Two of these bearing carriers go into each robot wrist, 600 a year, and each holds a 12 mm cross shaft that turns at some 3,300 rpm with a bevel gear inside and a belt pulley outside. From the housing's face, a 35 mm bore leads inward with four M4 threads round it on a 45 mm circle; the gear's shim ends 16.5 inside, the pulley starts 13 outside, and two 12 × 28 × 8 ball bearings and a 12 × 24 × 6 grease seal have to fit between. One of the pair also carries a 55 × 72 × 9 bearing that steadies a swinging fork, while the other stands in a recess 59 mm wide and 12 deep, and both places should take the same part.

With 29.5 mm between gear and pulley, I put one bearing at each extreme end: seats of 27.99 mm, 8 deep, from both sides. That gives the shaft the longest base it can have. The 24 mm bore left between them takes the seal, right behind the inner bearing, so grease stays with the gears. A sharp edge at the inner bearing's shoulder can shave the seal's rubber as it is pressed in and let grease past, so that bore begins with a lead-in 1 mm long at 20°: it opens the mouth to 24.7 mm and still leaves the bearing a shoulder 1.6 mm wide.

Outside, a 34.97 mm spigot centres the part in the housing. Beyond the face it steps up to 55.01 mm for the fork's bearing, with a 58 mm rim at the outer end as its shoulder. That rim still enters the 59 mm recess, so one part serves both places.

The four screw heads are sunk 4.5 mm so that they clear the pulley. On the 45 mm circle their counterbores leave 4.75 mm to the 27.99 mm bore inside them but only 1.25 to the 55.01 mm seat outside, which is a reason for steel. I turn it from 42CrMo4, then drill and counterbore it.

The part in build123d (millimetres):

```python
"""Trunnion."""

import math
from dataclasses import dataclass
from build123d import *

METRIC = {3: (0.5, 2.5, 3.4, 6.5, 5.5, 2.5), 4: (0.7, 3.3, 4.5, 7.5, 7, 3), 5: (0.8, 4.2, 5.5, 9.5, 8.5, 4), 6: (1, 5, 6.6, 11, 10, 5),
          8: (1.25, 6.8, 9, 14.5, 13, 6), 10: (1.5, 8.5, 11, 17.5, 16, 8), 12: (1.75, 10.2, 13.5, 20, 18, 10), 20: (2.5, 17.5, 22, 33, 30, 17)}
DRILL_POINT = 140
SLIP = 0.03  # play of a spigot in its H7 seat, taken off the spigot
RING_PRESS = 0.01
SHIM_T = 0.5  # a shim pack as drawn; the fitter takes 0.2 to 0.8


def facing(way, x=0, y=0, z=0):
    """The plane through (x, y, z) whose normal is the named axis."""
    normal = [(-1 if way[0] == "-" else 1) * (way[1] == axis) for axis in "XYZ"]
    return Plane((x, y, z), x_dir=(0, 1, 0) if way[1] == "X" else (1, 0, 0), z_dir=normal)


def polar(r, angle):
    return r * math.cos(math.radians(angle)), r * math.sin(math.radians(angle))


def ring(count, circle, start=0):
    return [polar(circle / 2, start + 360 * k / count) for k in range(count)]


@dataclass(frozen=True)
class Holes:
    """Like holes that enter the plane "on" against its normal."""
    on: Plane
    spots: list
    kind: str  # tapped, clear, reamed or plain
    size: float
    depth: float
    blind: bool = False
    sink: float = 0  # depth of the counterbore
    fine: float = 0  # pitch, if it is not the coarse one
    wide: float = 0  # diameter of the counterbore, if it is not the head's
    past: float = 1.5  # how far the drill runs on past a blind hole's reamer

    @property
    def counterbore(self):
        return self.wide or METRIC[self.size][3]

    @property
    def pitch(self):
        return self.fine or METRIC[self.size][0]

    @property
    def d(self):
        return METRIC[self.size][2] if self.kind == "clear" else self.size

    @property
    def pilot(self):
        """Diameter and full depth of the drilled hole."""
        if self.kind == "tapped":
            return self.size - self.fine if self.fine else METRIC[self.size][1], self.depth + 2 * self.pitch * self.blind
        return (self.d - 0.2, self.depth + self.past * self.blind) if self.kind == "reamed" else (self.d, self.depth)

    @property
    def tip(self):
        return self.pilot[0] / 2 / math.tan(math.radians(DRILL_POINT / 2))

    def places(self, lift=0):
        return [self.on.location * Pos(x, y, lift - self.sink) for x, y in self.spots]


def outline(points):
    """The face through corners (x, y), or (x, y, radius) where they are rounded."""
    spots, turns = [Vector(p[0], p[1]) for p in points], []
    for k, (here, point) in enumerate(zip(spots, points)):
        back, on = (spots[k - 1] - here).normalized(), (spots[(k + 1) % len(spots)] - here).normalized()
        r, half = point[2] if len(point) > 2 else 0, math.radians(back.get_angle(on)) / 2
        turns.append([here + back * (r / math.tan(half)), here + (back + on).normalized() * (r / math.sin(half) - r), here + on * (r / math.tan(half))] if r else [here])
    return closed(turns)


def closed(turns):
    """Joins corners and three-point arcs by straight lines."""
    edges = []
    for turn, following in zip(turns, turns[1:] + turns[:1]):
        if len(turn) == 3:
            edges.append(Edge.make_three_point_arc(*turn))
        if (following[0] - turn[-1]).length > 1e-6:
            edges.append(Edge.make_line(turn[-1], following[0]))
    face = Face(Wire(edges))
    return face if face.normal_at().Z > 0 else -face


def meridian(profile, on=Plane.XY):
    """A profile of (radius, height) corners, stood up on the normal of a plane."""
    return Plane(on.origin, x_dir=on.x_dir, z_dir=-on.y_dir) * outline(profile)


def turn(profile, on=Plane.XY, mode=Mode.ADD):
    return revolve(meridian(profile, on), Axis(on.origin, on.z_dir), mode=mode)


def drill(*sets, above=0):
    """Cuts sets of holes, starting so far above their plane."""
    for h in sets:
        r, (pilot, bottom) = h.d / 2, h.pilot
        mouth = [(h.counterbore / 2, above), (h.counterbore / 2, -h.sink), (r, -h.sink)] if h.sink else [(r, above)]
        step = [(pilot / 2, -h.depth), (pilot / 2, -bottom)] if bottom > h.depth else []
        cutter = Solid.revolve(meridian([(0, above), *mouth, (r, -h.depth), *step, (0, -bottom - h.tip * h.blind)]), 360, Axis.Z)
        add([h.on.location * Pos(x, y) * cutter for x, y in h.spots], mode=Mode.SUBTRACT)


NOSE_LEFT = -45
TRUNNION_SPIGOT, TRUNNION_SPOTS = 35, ring(4, 45, 45)


@dataclass(frozen=True)
class Mitre:
    """A stock mitre gear: the apex of its cone at the origin, its back toward +z."""
    module: float
    teeth: int
    face: float
    bore: float
    hub: float
    boss: float
    back: float  # mounting distance


J6_MITRE = Mitre(1.5, 20, 6, 12, 20, 17, 28)
TRUNNION_D, TRUNNION_IN, TRUNNION_OUT = 55, -NOSE_LEFT - J6_MITRE.back - SHIM_T, 13
TRUNNION_HOLES = Holes(facing("+Z", z=TRUNNION_OUT), TRUNNION_SPOTS, "clear", 4, TRUNNION_OUT, sink=4.5)
SEAL_BORE, SEAL_LEAD, SEAL_LEAD_ANGLE = 24, 1, 20  # the lead-in keeps the bearing's shoulder from shaving the seal as it is pressed in


def lathe(outside, inside=()):
    """Revolves the outside (radius, z), less the bore."""
    turn([*outside, *inside[::-1]] if inside else [(0, outside[0][1]), *outside, (0, outside[-1][1])])


def steps(*rows, start=0, lead=0.5, inside=False):
    """A stepped profile from rows of (diameter, end), with a lead-in at both ends."""
    points, z = [], start
    for d, end in rows:
        slight = points and abs(points[-1][0] - d / 2) < 0.3  # a slight step is a ramp
        points += [(d / 2, z + (1 if slight else 0)), (d / 2, end)]
        z = end
    (r0, z0), (r1, z1), way = points[0], points[-1], lead if inside else -lead
    return [(r0 + way, z0), (r0, z0 + lead), *points[1:-1], (r1, z1 - lead), (r1 + way, z1)]


TRUNNION = (steps((TRUNNION_SPIGOT - SLIP, 0), (TRUNNION_D + RING_PRESS, TRUNNION_OUT - 1.5), (58, TRUNNION_OUT), start=-TRUNNION_IN, lead=0.4),
            steps((28 - RING_PRESS, 8 - TRUNNION_IN), (SEAL_BORE, TRUNNION_OUT - 8), (28 - RING_PRESS, TRUNNION_OUT), start=-TRUNNION_IN, lead=0.4, inside=True))

with BuildPart() as part:
    lathe(*TRUNNION)
    r, z = SEAL_BORE / 2, 8 - TRUNNION_IN
    turn([(0, z), (r + SEAL_LEAD * math.tan(math.radians(SEAL_LEAD_ANGLE)), z), (r, z + SEAL_LEAD), (0, z + SEAL_LEAD)], mode=Mode.SUBTRACT)
    drill(TRUNNION_HOLES)

result = part.part
```
